Each of a patrol robot's four wheels needs a silver cap that hides the hub and can be pulled off to reach the wheel's screws; that makes 400 a year. Measured from the rim's outer edge, the rim is 200 across outside and 180 in its bore, where a groove 182 across lies 16.2 to 21 deep, with a 45 degree flank from 15.2. The axle's end, 16 across, stands 7 proud of that edge, and a 24 mm nut round it 5.6. It meets rain, grit and the knocks of rolling over paving.

With 400 a year and clips that must all spring alike, a small injection mould earns its place. ABS is tough, and it takes the silver paint.

The cap is 200 across, to match the rim, and 17 high in the middle. Inside it leaves 7.5 over the axle's end. The wall is about 2.5 throughout, and the five double spokes and five fans are hollow behind, so these don't sink. The clips' roots do: they are about 3.6 thick on a wall of 2.6, where a rib should keep to about 1.6. They leave four shallow marks on the ring's face, to be filled and rubbed down before it is painted.

Four clips, 16 wide and about 2.5 thick, reach into the rim's groove. Their barbs stand 0.6 over the bore. Even if only the thin 16 mm of a clip bend, that strains it 1.5 x 2.5 x 0.6 / 16² = 0.9%, which ABS stands again and again. The barb's sloping back lets the cap be pulled off. Each clip needs a slide in the tool.

The part in build123d (millimetres):

```python
"""Hubcap."""

import math
from functools import cache
from build123d import *

SIDES = (1, -1)  # right, left
CUT = Mode.SUBTRACT
HUBCAP_D = 200


def outline(corners, grow=0):
    """A face through corners (u, v) or (u, v, radius), made larger all round by grow."""
    with BuildLine() as line:
        radii = [c[2] if len(c) > 2 else 0 for c in corners]
        points, ends = [Vector(c[0], c[1]) for c in corners], []
        for before, point, after, radius in zip(points[-1:] + points, points, points[1:] + points[:1], radii):
            back, on = (before - point).normalized(), (after - point).normalized()
            run = radius / math.tan(math.radians(back.get_angle(on)) / 2)
            ends.append((point + back * run, point + on * run))
            if radius:
                TangentArc(*ends[-1], tangent=-back)
        for a, b in zip(ends, ends[1:] + ends[:1]):
            if (a[1] - b[0]).length > 1e-4:
                Line(a[1], b[0])
    face = Face(line.wire().offset_2d(grow, Kind.INTERSECTION) if grow else line.wire())
    return face if face.normal_at().Z > 0 else -face


def chamfered(corners):
    """The points of a turned piece's half section; a third number is that corner's chamfer."""
    points = []
    for before, corner, after in zip(corners[-1:] + corners, corners, corners[1:] + corners[:1]):
        for other in (before, after) if len(corner) > 2 else (corner,):
            share = corner[2] / math.dist(other[:2], corner[:2]) if len(corner) > 2 else 0
            points.append(tuple(corner[k] + (other[k] - corner[k]) * share for k in (0, 1)))
    return points


def section(corners):
    """A half section through (r, z), to revolve about z."""
    return Plane.XZ * Face(Wire.make_polygon(chamfered(corners)))


def box_line(u0, u1, v0, v1, radius=0):
    return [(u0, v0, radius), (u1, v0, radius), (u1, v1, radius), (u0, v1, radius)]


HUBCAP_FACE = [(HUBCAP_D / 2, 0), (HUBCAP_D / 2 - 0.1, 3), (83, 12), (80, 12), (77, 4.5), (30, 8), (25, 16), (0, 17)]  # r, z
HUBCAP_BACK = [(HUBCAP_D / 2 - 2.6, 0), (HUBCAP_D / 2 - 2.8, 1.6), (83, 9), (81.6, 9), (78.7, 1.8), (28.6, 5.5), (23.6, 13.5), (0, 14.5)]
SPOKE, FAN = box_line(23, 84, -5.6, 5.6, 5), [(42, -8), (77, -21), (77, 21), (42, 8)]
CLIP, CLIP_W = [(87.2, 8), (87.7, -20), (89, -20), (90.6, -16), (89.9, -15.2), (89.9, 0), (90.7, 0), (90.9, 6)], 16


def hubcap_body(line, depth=0):
    """Five double spokes and five fans in a bright ring."""
    with BuildPart() as body:
        revolve(section([(0, 0), *line]))
        spoke = tapered(SPOKE, (1, -depth), (10 - 0.4 * depth, -1 - depth), (13 - depth, -3 - 0.5 * depth))
        with PolarLocations(0, 5), Locations(*[Rot(0, 0, 3 * side) * Pos(0, 5 * side) for side in SIDES]):
            add(spoke)
        with PolarLocations(0, 5, start_angle=36):
            add(tapered(FAN, (1, 1 - depth), (10.5 - depth, -3 - 0.6 * depth)))
    return body.part


@cache
def make_hubcap():
    """Four clips catch in the rim."""
    face, back = hubcap_body(HUBCAP_FACE), hubcap_body(HUBCAP_BACK, 2.4)
    clip = Solid.revolve(section(CLIP), 360, Axis.Z) & tapered(box_line(-CLIP_W / 2, CLIP_W / 2, 70, 100), (-21, 0), (9, 1))
    with BuildPart() as cap:
        add(face)
        add(back, mode=CUT)
        with PolarLocations(0, 4):
            add(clip)
    return cap.part


def tapered(corners, *levels):
    """An outline lofted through levels (z, how much larger it is there)."""
    return Solid.make_loft([outline(corners, grow).outer_wire().moved(Pos(0, 0, z)) for z, grow in levels], ruled=True)


result = make_hubcap()
```
